A lid in the back of a prosthetic forearm gives access to plugs and fuse, and carries the wearer's controls. Datum: centre of the forearm's open end, z to the fingers, y to the back.
- Opening: x -8 ± 24.3, z 71 to 150; corner radii 7 mm below and 14 above. The forearm's skin falls from about y 32 at z 75 to y 20 at z 150, and the lid should lie flush.
- Seal: a foam strip 2 mm thick on a ledge 3 mm wide, to be squeezed 0.6 mm.
- Fixing points: M3 threads at x -8 ± 16.7, z 112, faces at y 14.5.
- Controls: snap-in rocker switch, window 19.3 × 13 mm; 8 mm charging jack with nut; 8 mm snap-in button; 3 mm lamp. None should catch on a sleeve.
- Behind: plugs up to y 17 below z 84, up to y 9 from there to z 100, but none between x -18 and 6, and up to y 9 above z 123; the board's face at y 0.6.
- Rain and sweat. 50 a year.

The lid continues a tapering, curved skin, so it is a 2 mm shell cut from the same surface, with 0.3 mm of gap all round. Its inner face presses on the foam.

Switch, jack, button and lamp need a flat panel. I sink one into a well of 24 × 38 mm with a 2 mm floor, tilted 9.5° to follow the forearm. The well is about 7 mm deep at its middle, where the panel lies at y 20.3. The rocker sets that depth: its raised end is 5.1 mm above the panel and well to the side, where the skin curves down. In a well 5 mm deep it would stand about 1.5 mm proud, where a sleeve can catch it; here it lies about 0.5 mm below the skin. The switch's tabs are cut 2 mm shorter, to keep 3 mm from the board, and its leads are soldered on, as the stubs are too short for push-on connectors. The jack reaches in to about y 8, which is free, as the plugs there stand to its left and right. The switch sits in its upper half, between the two groups of plugs, where there is room for its body.

Two bosses 9 mm across reach down to the threads at y 14.5, so the screws pull on solid nylon and do not bend the skin. Each seat is recessed for a sealing washer.

It is PA12 by nylon powder printing, built upright and painted together with the forearm, so that layers and colour match.

The part in CadQuery (millimetres):

```python
"""Service cover. Lies flush in the back of the forearm, over the plugs and the fuse; switch, jack, grip button and lamp stand in its well."""

import math
import cadquery as cq

GAP = 0.3
CLEAR_D = 3.2
HEAD_ROOM = 6.2
WALL = 2
SHELL = [(0, -43.5, 43, -42.5, 42.5, 2), (17, -42.5, 42, -41.5, 41, 2), (36, -41.7, 39.2, -39.5, 38.5, 2), (75, -40.2, 31.5, -35.5, 32, 2), (114, -39, 24.3, -31, 25.5, 2),
         (134, -38.3, 21.5, -30, 22.5, 2.1), (150, -37.7, 21, -30.5, 20, 2.2), (166, -38, 23, -34, 18.5, (2.3, 2.3, 2.4, 2.3)), (183, -39.5, 31.5, -36.5, 17.5, (2.5, 2.6, 2.6, 2.4)),
         (200, -40.5, 41, -33.5, 17, (2.9, 3.1, 2.8, 2.6)), (218, -41, 40.5, -30.5, 17, (3.8, 4, 3.6, 3.4)), (236, -42.3, 38.5, -30, 17.5, (4.8, 4.8, 4.4, 4.4)), (252, -43.5, 37.5, -30, 17.5, (5, 4.8, 4.4, 4.6)),
         (270, -44.5, 37.5, -30, 17.5, (5, 4.8, 4.4, 4.6))]
BOSS_D = 9  # bosses for inserts and screws
RACK_X = -8
COVER_W, COVER_Z, COVER_R = 48.6, (71, 150), (7, 14)  # the opening in the back of the forearm, and its lower and upper corners
COVER_SCREWS, COVER_SCREW_Z, COVER_SEAT, COVER_GRIP = 33.4, 112, 14.5, 2
WASHER_T = 0.6
WASHER_SQUEEZE = 0.1
COVER_FLOOR = COVER_GRIP - WASHER_T + WASHER_SQUEEZE
PANEL_AT, PANEL_TILT, PANEL, PANEL_T = (RACK_X, 20.3, 104), 9.5, (24, 38), 2  # so deep that the rocker's raised end stays below the skin
SWITCH_AT, SWITCH_WINDOW, JACK_AT, JACK_D, BUTTON_AT, BUTTON_D, LAMP_AT, LAMP_D = (0, 8), (19.3, 13), (-6, -8), 8, (6.5, -8), 8, (1.5, -15.5), 3.3
PANEL_FRAME = cq.Plane(PANEL_AT, (-1, 0, 0), (0, math.cos(math.radians(PANEL_TILT)), math.sin(math.radians(PANEL_TILT))))


def flowing(rows, count):
    """Rows at even steps, on smooth curves through the given ones that never overshoot them."""
    rows = [(*r[:5], *(r[5] if isinstance(r[5], tuple) else [r[5]] * 4)) for r in rows]
    steps = [math.hypot(b[0] - a[0], max(abs(v - u) for u, v in zip(a[1:5], b[1:5]))) for a, b in zip(rows, rows[1:])]
    rates = [[(v - u) / h for u, v in zip(a, b)] for a, b, h in zip(rows, rows[1:], steps)]
    slopes = [rates[0], *([2 * p * q / (p + q) if p * q > 0 else 0 for p, q in zip(a, b)] for a, b in zip(rates, rates[1:])), rates[-1]]
    out = []
    for i in range(count):
        s, k = i * sum(steps) / (count - 1), 0
        while k < len(steps) - 1 and s > steps[k]:
            s, k = s - steps[k], k + 1
        t, h = s / steps[k], steps[k]
        out.append([(1 + 2 * t) * (1 - t) ** 2 * a + t * (1 - t) ** 2 * h * p + t * t * (3 - 2 * t) * b + t * t * (t - 1) * h * q for a, b, p, q in zip(rows[k], rows[k + 1], slopes[k], slopes[k + 1])])
    return out


def round_points(row, count):
    """Points round the section of one row, from the middle of its back."""
    z, x0, x1, y0, y1, *fullness = row
    points = []
    for k in range(count):
        turn = (90 + 360 * k / count) % 360
        c, s, n = math.cos(math.radians(turn)), math.sin(math.radians(turn)), fullness[int(turn // 90)]
        r = (abs(c) ** n + abs(s) ** n) ** (-1 / n)
        points.append(cq.Vector((x0 + x1) / 2 + (x1 - x0) / 2 * r * c, (y0 + y1) / 2 + (y1 - y0) / 2 * r * s, z))
    return points


def closed(points):
    return cq.Wire.assembleEdges([cq.Edge.makeSpline(points, periodic=True, parameters=list(range(len(points) + 1)))])


def sculpted(rows, count=14, points=20, wall=0):
    """A smooth solid along z through its rows; with a wall, the room inside it."""
    rings = [round_points(row, points) for row in flowing(rows, count)]
    if wall:
        inner = []
        for i, ring in enumerate(rings):
            below, above = rings[max(i - 1, 0)], rings[min(i + 1, count - 1)]
            normals = [(ring[(k + 1) % points] - ring[k - 1]).cross(above[k] - below[k]).normalized() for k in range(points)]
            past = cq.Vector(0, 0, (i == count - 1) - (i == 0))
            inner.append([p - cq.Vector(n.x, n.y, 0) * (wall / (n.x ** 2 + n.y ** 2)) + past for p, n in zip(ring, normals)])
        rings = inner
    return cq.Solid.makeLoft([closed(ring) for ring in rings])


def skin(wall=0):
    return cq.Workplane(obj=sculpted(SHELL, 30, 56, wall))


def cover_screws():
    return [(RACK_X + side * COVER_SCREWS / 2, COVER_SCREW_Z) for side in (-1, 1)]


def from_back(y):
    """A workplane in x and z at the given y, facing the front."""
    return cq.Workplane("XZ", origin=(0, y, 0))


def cover_outline(inset=0, front=5):
    low, high = (r - inset for r in COVER_R)
    return (
        cq.Workplane("XY", origin=(RACK_X, front, COVER_Z[0] + inset))
        .box(COVER_W - 2 * inset, 50 - front, COVER_Z[1] - COVER_Z[0] - 2 * inset, centered=(True, False, False))
        .edges("|Y and <Z").fillet(low)
        .edges("|Y and >Z").fillet(high)
    )


def well(wall=0):
    """The room over the panel; with a wall, the well's outside."""
    profile = cq.Sketch().rect(PANEL[0] + 2 * wall, PANEL[1] + 2 * wall).vertices().fillet(3 + wall)
    return cq.Workplane(PANEL_FRAME).workplane(offset=-wall).placeSketch(profile).extrude(12 + wall)


room = (
    skin(WALL)
    .intersect(
        cq.Workplane("XY", origin=(RACK_X, 0, COVER_Z[0] - 5))
        .box(2 * COVER_W, 50, COVER_Z[1] - COVER_Z[0] + 10, centered=(True, False, False))
    )
    .cut(well(PANEL_T))
    .cut(from_back(40).pushPoints(cover_screws()).circle(BOSS_D / 2).extrude(40 - COVER_SEAT))
)

panel_openings = (
    cq.Workplane(PANEL_FRAME)
    .workplane(offset=-8)
    .moveTo(*SWITCH_AT).rect(*SWITCH_WINDOW)
    .moveTo(*JACK_AT).circle((JACK_D + GAP) / 2)
    .moveTo(*BUTTON_AT).circle((BUTTON_D + GAP) / 2)
    .moveTo(*LAMP_AT).circle(LAMP_D / 2)
    .extrude(9)
)

# A screw's clearance hole from its seat, and the room for its head
seat = COVER_SEAT + COVER_FLOOR
head_rooms = from_back(seat).pushPoints(cover_screws()).circle(HEAD_ROOM / 2).extrude(-10)
clearances = from_back(seat + 1).pushPoints(cover_screws()).circle(CLEAR_D / 2 + 0.1).extrude(1 + COVER_FLOOR + 0.2)

result = (
    skin()
    .intersect(cover_outline(GAP))
    .cut(room)
    .cut(well())
    .cut(panel_openings)
    .cut(head_rooms)
    .cut(clearances)
)
```
